A gantry's travel rack needs a straight, level seat on top of a welded box beam 4,000 mm long. Taking the beam's inner side face and one end as datum, the rack's fixing line lies 23 mm outboard. The edge between that face and the beam's top is rounded to a 14 mm radius. The rack's M8 screws start 62.8 mm from the end and repeat every 125.66 mm, 32 in all, and 8 mm dowels sit at 125.7, 1,885, 2,136 and 3,896 mm. The rack's underside must lie 19.6 mm above the beam, level with a guide rail whose own seat begins 55 mm outboard. The drive pinion's teeth reach 4 mm outboard of the face, with their lower ends level with the rack's underside. The pinion pushes along the rack with up to 7 kN. Chips and coolant mist reach it. Forty are needed a year.

The seat has to be flat over 4 m, yet welding will pull the beam. I use a plain S235 flat bar, because it welds without preheating and can be bought close to size: 20 mm stock ground to 19.6.

The bar is 30 mm wide and centred on the fixing line, so it runs from 8 to 38 mm outboard. That keeps it 4 mm clear of the pinion's tips and 17 mm from the rail's seat. The beam's top is flat only from 14 mm outboard, so the bar's inner 6 mm overhang the rounded edge. The gap there grows to 14 - √(14² - 6²) = 1.35 mm, which the weld bridges.

All 36 holes are 8 mm and go right through, 32 tapped M8 and four reamed. They are made after the bar is welded on, in line along the whole beam, so weld shrinkage cannot shift them. If the two dowels of one rack length took the full 7 kN, each would see 3,500 / 50 = 70 MPa in shear. Remaining unevenness is taken out with shims under the rack.

CAD program (FreeCAD, mm):

```python
"""Runway rack pad. x = -2000 is the beam's datum end, y = 0 the fixing line, 23 mm outboard of the datum face, and z = 0 the beam's top."""

import math

import FreeCAD as App
import Part
from FreeCAD import Vector


def pair(half, middle=0):
    return (middle - half, middle + half)


def row(pitch, count, middle=0):
    return [middle + (k - (count - 1) / 2) * pitch for k in range(count)]


RUNWAY_L = 4000
PAD_T = 19.6
RACK_PAD_W = 30
RACK_MODULE = 4
RACK_PITCH = 10 * math.pi * RACK_MODULE  # a screw at every tenth tooth
RUNWAY_RACK_HOLES = row(RACK_PITCH, 64)
RUNWAY_RACK_DOWELS = [x for k in (1, 15, 17, 31) for x in pair(k * RACK_PITCH)]  # two in each length


def holes(points, diameter):
    """Holes along z, right through the pad."""
    return [Part.makeCylinder(diameter / 2, PAD_T + 2, Vector(x, y, -1)) for x, y in points]


def on_rack_pad(along_runway):
    return [(x - RUNWAY_L / 2, 0) for x in along_runway if x > 0]


pad = Part.makeBox(RUNWAY_L, RACK_PAD_W, PAD_T, Vector(-RUNWAY_L / 2, -RACK_PAD_W / 2, 0))
pad = pad.cut(holes(on_rack_pad(RUNWAY_RACK_HOLES + RUNWAY_RACK_DOWELS), 8))

result = pad
Part.show(result)
```
